Two such sides, 34 mm apart inside, form a robot's column. Twenty a year. x counts forward from the pan axis, z up from the table.

- Turntable: its rim, 76 mm across, tops out at z 14.5. Tabs 29 mm long, centred on x 0, reach z 18.8. M3 threads sit at (-21.5, 19.5) and (38.5, 16.3).
- Pan servo, lying at z 39.5, x -13 to 48.1: its flanges, 3 mm thick and 40.2 mm across, are centred 15.5 mm above and below. Ribs 1.2 mm thick stand 2 mm high on the flanges' inner faces, 3.3 mm to either side of x -5, 17 and 39. A lead socket, 9.9 mm long, faces each side at (29, 44).
- Tilt servo, axis (22, 239), body downward: M2.5 holes ±17.3 mm beside the axis, 5 above, 17 and 39 below it, and ±11 mm at 45.3 below. Horn 28 mm across; cover 27 mm wide, 41.5 long.
- Spring pin, 7.8 mm, at (-5, 270), movable in 13 mm steps; 43 N.
- A buffer strikes the front edge at (47, 265).
- A cradle brace passes at (59, 117); leave 20 mm for fingers.
- Four M6 tie bolts, at x -17.5 and 22.5, z 106 and 171.
- A lead clip sits on the far plate, held by an M3 screw at (-22, 40).
- Tipping moment at the foot: 2.2 N m.

Nearly every feature lies in one plane, so the plate is laser cut from 3 mm acrylic, 270 mm tall. The same cut serves both sides.

The pan servo's flanges drop into slots with 0.15 mm of play all round, and the servo then braces the foot. Round reliefs at the slots' ends keep the corners from cracking. In front of them, a leg 3.75 mm wide is left. The tipping moment puts about 15 N on it, which with the weight stays near 2 MPa.

A toe beyond x 34.5 reaches down past the turntable's rim, to give the front screw material below it. The waist is cut back to x 35, which leaves 24 mm for a finger. Higher up, a window clears the tilt servo's horn and cover, and eight holes take its screws. Four 8 mm holes in the head let the spring pin move. Two upright slots take the tie bolts.

The model, in CadQuery:

```python
"""Column plate, drawn flat: the program's x and y are the brief's x and z, from the same origin."""

import cadquery as cq

SHEET = 3  # black acrylic, continuous cast: its thickness holds within 5 %
PLAY = 0.15  # each side of a tab or flange in its slot; twice this above the tab
M25_CLEAR = 2.8
M3_CLEAR = 3.4
M6_CLEAR = 6.5
FOOT_H = 5
BASE_TOP = FOOT_H + SHEET
PLATE_SHEET = 2
PLATE_Z = FOOT_H - PLATE_SHEET
SERVO_NOSE = 13
SERVO_TAIL = 48.1
SERVO_FACE, FLANGE, COVER_FACE = 17, 3, 20.5
COVER_WIDE = 27
COVER_TAIL = 41.5
SIDE_HOLES, SIDE_ROWS, END_HOLE, END_ROWS = (-5, 17, 39), 34.6, 45.3, 22
RIB_OFFSET = 3.3
RIB_HIGH = 2
HORN_D = 28
HORN_FACE = 23.5
PORT_X = 29
SIDE_PLACES = [(x, side * SIDE_ROWS / 2) for x in SIDE_HOLES for side in (-1, 1)]
END_PLACES = [(END_HOLE, side * END_ROWS / 2) for side in (-1, 1)]
RIB_PLACES = [x + side * RIB_OFFSET for x in SIDE_HOLES for side in (-1, 1)]
CLAMP_GAP = 0.2
RUNNING_GAP = 0.5
HUB_H = 13
PAN_Z = PLATE_Z + HUB_H + HORN_FACE  # middle of the pan servo
TABLE_DISC = 6
TAB_LEN = 29
TABLE_Z = BASE_TOP + RUNNING_GAP  # the turntable's heights count from the underside of its rim
KEEL_TOP = PAN_Z - COVER_FACE - CLAMP_GAP - TABLE_Z
COLUMN_Z = TABLE_Z + TABLE_DISC
COLUMN_REAR, FOOT_FRONT, WAIST_FRONT, HEAD_REAR, HEAD_FRONT = -30, 52, 35, -21.5, 47
SHOULDER_Z, REAR_STEP_Z, FRONT_STEP_Z = 92, 181, 183
EAR_X, EAR_Z, EAR_R, ANCHOR_HOLE, ANCHOR_PITCH, ANCHOR_HOLES = -18, 270, 12.5, 8, 13, 4
TIE_X, TIE_Z = (-17.5, 22.5), (106, 171)
PORT_WINDOW_WIDE, RIB_NOTCH = 16, 2.2
TILT_X, TILT_Z = 22, 239
KEEL_SCREWS, TOE_X, TOE_Z = [(-21.5, 19.5), (38.5, 16.3)], 34.5, 12.5  # M3 screws clamp each plate to the turntable
WINDOW_PLAY, SLOT_RELIEF = 0.25, 1.6
P_CLIP_SCREW = (-22, 40)  # the clip is on the far plate; the near one is cut alike


def rounded_outline(corners):
    """A plate through corners (x, y) or (x, y, radius), given anticlockwise."""
    outline = cq.Workplane("XY").polyline([c[:2] for c in corners]).close().extrude(SHEET)
    for x, y, radius in (c for c in corners if len(c) == 3):
        corner = cq.selectors.NearestToPointSelector((x, y, SHEET / 2))
        outline = outline.edges("|Z").edges(corner).fillet(radius)
    return outline


top, notch, notch_top = EAR_Z + EAR_R, TAB_LEN / 2 + PLAY, TABLE_Z + KEEL_TOP + 2 * PLAY
flange_z = SERVO_FACE - FLANGE / 2

plate = rounded_outline([
    (COLUMN_REAR, COLUMN_Z, 10), (-notch, COLUMN_Z), (-notch, notch_top), (notch, notch_top), (notch, COLUMN_Z),
    (TOE_X, COLUMN_Z), (TOE_X, TOE_Z, 1), (FOOT_FRONT, TOE_Z, 5), (FOOT_FRONT, SHOULDER_Z, 8), (WAIST_FRONT, SHOULDER_Z, 8),
    (WAIST_FRONT, FRONT_STEP_Z, 5), (HEAD_FRONT, FRONT_STEP_Z, 4), (HEAD_FRONT, top, EAR_R),
    (EAR_X, top), (EAR_X, EAR_Z), (HEAD_REAR, EAR_Z), (HEAD_REAR, REAR_STEP_Z), (COLUMN_REAR, REAR_STEP_Z, 8)])
ear = cq.Workplane("XY").center(EAR_X, EAR_Z).circle(EAR_R).extrude(SHEET)
plate = (
    cq.Workplane("XY")
    .add(plate.union(ear).val())
    .pushPoints([(EAR_X + k * ANCHOR_PITCH, EAR_Z) for k in range(ANCHOR_HOLES)])
    .circle(ANCHOR_HOLE / 2)
    .cutBlind(SHEET)
    .pushPoints([(x, sum(TIE_Z) / 2) for x in TIE_X])
    .slot2D(TIE_Z[1] - TIE_Z[0] + M6_CLEAR, M6_CLEAR, 90)
    .cutBlind(SHEET)
    .pushPoints(KEEL_SCREWS + [P_CLIP_SCREW])
    .circle(M3_CLEAR / 2)
    .cutBlind(SHEET)
)

tilt_window = (
    cq.Workplane("XY")
    .center(TILT_X, TILT_Z - (COVER_TAIL + WINDOW_PLAY) / 2)
    .rect(COVER_WIDE + 2 * WINDOW_PLAY, COVER_TAIL + WINDOW_PLAY)
    .extrude(SHEET)
    .edges("|Z")
    .edges("<Y")
    .fillet(0.6)
    .union(cq.Workplane("XY").center(TILT_X, TILT_Z).circle(HORN_D / 2 + RUNNING_GAP).extrude(SHEET))
)
plate = (
    plate.cut(tilt_window)
    .pushPoints([(TILT_X + y, TILT_Z - x) for x, y in SIDE_PLACES + END_PLACES])
    .circle(M25_CLEAR / 2)
    .cutBlind(SHEET)
)

# the pan servo's flanges, ribs and socket
flange_x, flange_len = (SERVO_TAIL - SERVO_NOSE) / 2, SERVO_TAIL + SERVO_NOSE + 2 * PLAY
relief_x = (flange_len - SLOT_RELIEF) / 2
rib_notches = (
    cq.Workplane("XY")
    .pushPoints([(x, PAN_Z + side * (flange_z - RIB_HIGH + 0.2)) for side in (-1, 1) for x in RIB_PLACES])
    .rect(RIB_NOTCH, 2 * RIB_HIGH)
    .extrude(SHEET)
    .edges("|Z")
    .fillet(0.6)
)
plate = (
    plate.pushPoints([(flange_x, PAN_Z + side * flange_z) for side in (-1, 1)])
    .rect(flange_len, FLANGE + 2 * PLAY)
    .cutBlind(SHEET)
    # round reliefs keep the corners from cracking
    .pushPoints([(flange_x + end * relief_x, PAN_Z + side * flange_z) for side in (-1, 1) for end in (-1, 1)])
    .slot2D(FLANGE + SLOT_RELIEF, SLOT_RELIEF, 90)
    .cutBlind(SHEET)
    .cut(rib_notches)
    .pushPoints([(PORT_X, PAN_Z)])
    .rect(PORT_WINDOW_WIDE, 2 * flange_z)
    .cutBlind(SHEET)
)

result = plate
```
